- Gives two M4 × 12 screws something to pull on inside a plastic sensor housing. With two more on a second such plate, they hold it to a robot's neck.
- From the middle between the screws: screw axes 18 mm up and 18 mm down.
- The screws come from behind, through two plastic walls of 3 mm each with 4.5 mm holes.
- The inner wall stays flat for 10 mm towards the housing's side, and for 30 mm up and down.
- No hand reaches the inside once the robot's cabinet stands above it, and the housing comes off for service.
- A 50 N push on the housing's front edge pulls a screw with up to about 90 N. Tightening to 0.4 N m adds about 500 N.
- 3,000 a year.

Plastic creeps under small nuts. An M4 nut, 7 mm across, would press 500 N onto about 26 mm² round a 4.5 mm hole, some 19 MPa. A plate of 14 × 50 mm spreads both screws' 1,000 N over about 660 mm², or 1.5 MPa on average.

The screw heads need the same care. At 7.6 mm across, each presses its 500 N onto about 29 mm² of the neck's wall, some 17 MPa. A washer of 12 mm, 1 mm thick, should go under each head: it brings that to about 5 MPa, and the screws still come 2 mm out of the plate.

The plate is laser cut from 3.04 mm steel, tapped M4 twice at 36 mm pitch, and zinc plated. That thickness gives just over four turns of thread. The screws pass 6 mm of plastic and still come 3 mm out of the plate, or 2 mm with the washers, so the whole thread is used.

Bonding keeps the plate in place when the screws are out. The glue has to hold it while a screw starts, and keep it from turning with the first screw in and the last one out, as their locking patches drag in the thread. Once a head seats, the pull presses the plate against the wall. Both ends are alike.

CAD program (FreeCAD, mm):

```python
"""Nut plate. Stays glued in the sensor housing, so that the housing comes off by four screws from behind, two in each of its two plates.

Drawn lying flat, from the middle between the screws: z = 0 lies on the housing's inner wall, and y points up on the robot.
"""

import FreeCAD as App
import Part
from FreeCAD import Vector

SIDES = (-1, 1)  # lower, upper screw
THICK = 3.04
BAND_BOLT_PITCH = 36
NUT_PLATE_W = 14


def rounded_box(w, h, r, thick):
    """A box centred on the z axis, standing on z = 0, with its upright edges rounded."""
    box = Part.makeBox(w, h, thick, Vector(-w / 2, -h / 2, 0))
    upright = [e for e in box.Edges if e.BoundBox.ZLength > thick / 2]
    return box.makeFillet(r, upright)


plate = rounded_box(NUT_PLATE_W, BAND_BOLT_PITCH + NUT_PLATE_W, 3, THICK)
for s in SIDES:
    plate = plate.cut(Part.makeCylinder(4 / 2, THICK, Vector(0, s * BAND_BOLT_PITCH / 2, 0)))

result = plate
Part.show(result)
```
